- Covers the rear half of a pavement robot's right front wheel, against splash and against fingers.
- Datum: the wheel's axle, 150 mm above the ground. Distances out are from the robot's middle.
- Tyre: 300 mm across, outer face 301.5 out.
- Front neighbour, a fender, meets it in the plane of the axle. Its outside is flat at 332 out up to 341 high, then passes through 311 out at 356 high and 285 at 369.
- Rear neighbour, a skirt, meets it 180 behind the axle: flat at 330 out up to 322 high, then into the same slope. Up to 214 high at this seam, a flat round face about the axle stands 2 proud of it, at 332 out; it ends 191 behind the axle.
- A side panel sits above 380 high.
- Frame upright: outer face 200 out, 70 behind the axle, with a slot for M5 nuts.
- A guard rail below has its top at 133 high.
- Carries no load but its own weight and knocks.
- One a year.

The two neighbours have different outlines, so a flat round face stands on a side and ledge that curve one way only, with flanges and a boss behind them. One piece a year can't pay for a mould, and PA12 powder printing makes the shape directly.

The wall is 3 mm. A flat round face of 191 mm radius about the axle continues the fender's side and stands 2 mm proud of the skirt. Its wall clears the tyre by 332 - 3 - 301.5 = 27.5 mm, and the flanges along its edges come 9 mm nearer. Above it the ledge slopes inward to the side panel's seam. Every edge has a flange, 12 mm deep with the wall, which stiffens it and gives a face to bond to the skirt. The hem ends at 135 mm, 2 mm above the guard rail.

The only firm point inboard above the tyre is the upright, so a 15 mm boss reaches over the tyre to it at 338 mm high, 43 mm clear of the tread. The M5 screw sits deep in the boss on a 5 mm floor, out of sight.

The part in CadQuery (millimetres):

```python
"""Right wheel cover.

The origin lies on the ground under the axle, in the robot's middle; y runs to the rear and z up.
The cover is drawn on the left, at +x, and mirrored to the right at the end.
"""

import math
import cadquery as cq

CLEAR = {3: 3.4, 4: 4.5, 5: 5.5, 8: 9}  # ISO 273 medium
BAR = 20
HALF = BAR / 2
FRAME_X = 190
MID_Y = 70
AXLE_Z = 150
WALL, FLANGE, BOSS, BOSS_BORE, BOSS_FLOOR = 3, 12, 15, 10.5, 5
HEM = 135
SKIRT_X = 330
SKIRT_TOP = 322
ARCH_X = 332
ARCH_R = 191
LEDGE = [(342, 181), (332, 191), (311, 206), (285, 219), (261, 236), (246, 260), (239, 286), (235, 315)]
SEAM_Y = 180
SEAM_Z = (380, 565, 750)
FENDER_SCREW = (MID_Y, 338)


def block(x0, x1, y0, y1, z0, z1):
    return cq.Workplane("XY").box(x1 - x0, y1 - y0, z1 - z0, centered=False).translate((x0, y0, z0))


def rod(d, at, length):
    return cq.Workplane("YZ", origin=at).circle(d / 2).extrude(length)


def spline(points):
    """A curve through the points, and its parameter at each of them."""
    params = [0.0]
    for a, b in zip(points, points[1:]):
        params.append(params[-1] + math.dist(a, b))
    return cq.Edge.makeSpline([cq.Vector(*p) for p in points], parameters=params), params


def inset(points, t):
    curve, params = spline(points)
    ways = [curve.tangentAt(u, mode="parameter") for u in params]
    return [(x - t * way.y, r + t * way.x) for (x, r), way in zip(points, ways)]


def arch(t):
    """The flat round face beside the wheel, which stands a little proud of the skirt."""
    return (
        cq.Workplane("XY", origin=(0, 0, AXLE_Z))
        .polyline([
            (300, 0),
            (ARCH_X - t, 0),
            (ARCH_X - t, ARCH_R - t / 2),
            (ARCH_X - 8 - t / 2, ARCH_R + 7 - t),
            (300, ARCH_R + 7 - t),
        ])
        .close()
        .revolve(360, (0, 0, 0), (1, 0, 0))
    )


def flank(t):
    """Skirt and ledge from the axle back to the seam."""
    curve, params = spline(inset(LEDGE, t))
    slope = curve.trim(params[2], params[-1])
    foot = cq.Vector(SKIRT_X - t, SKIRT_TOP - AXLE_Z)
    blend = cq.Edge.makeSpline([foot, slope.startPoint()], tangents=[cq.Vector(0, 1), slope.tangentAt(0)])
    top = slope.endPoint()
    rest = cq.Wire.makePolygon([
        top,
        cq.Vector(200, top.y),
        cq.Vector(200, -AXLE_Z),
        cq.Vector(SKIRT_X - t, -AXLE_Z),
        foot,
    ])
    outline = cq.Wire.assembleEdges([blend, slope, *rest.Edges()])

    section = cq.Workplane("XZ", origin=(0, 0, AXLE_Z))
    body = section.newObject([outline.moved(section.plane.location)]).toPending().extrude(-SEAM_Y)
    return body.union(arch(t).intersect(block(0, 400, 0, SEAM_Y, 0, 600)))


def grown(t):
    return block(FRAME_X + HALF - t, 400 + t, -t, SEAM_Y + t, HEM - t, SEAM_Z[0] + t)


def wheel_cover():
    """A wall with a flange along every edge, and a boss for the screw into the frame."""
    x, (y, z) = FRAME_X + HALF, FENDER_SCREW
    boss = rod(BOSS, (x, y, z), 200)
    room = flank(WALL).intersect(grown(-WALL)).cut(boss)
    core = flank(FLANGE).intersect(grown(2)).cut(boss)
    return (
        flank(0)
        .intersect(grown(0))
        .cut(room)
        .cut(core)
        .cut(rod(CLEAR[5], (x, y, z), BOSS_FLOOR))
        .cut(rod(BOSS_BORE, (x + BOSS_FLOOR, y, z), 200))
    )


result = wheel_cover().mirror("YZ")
```
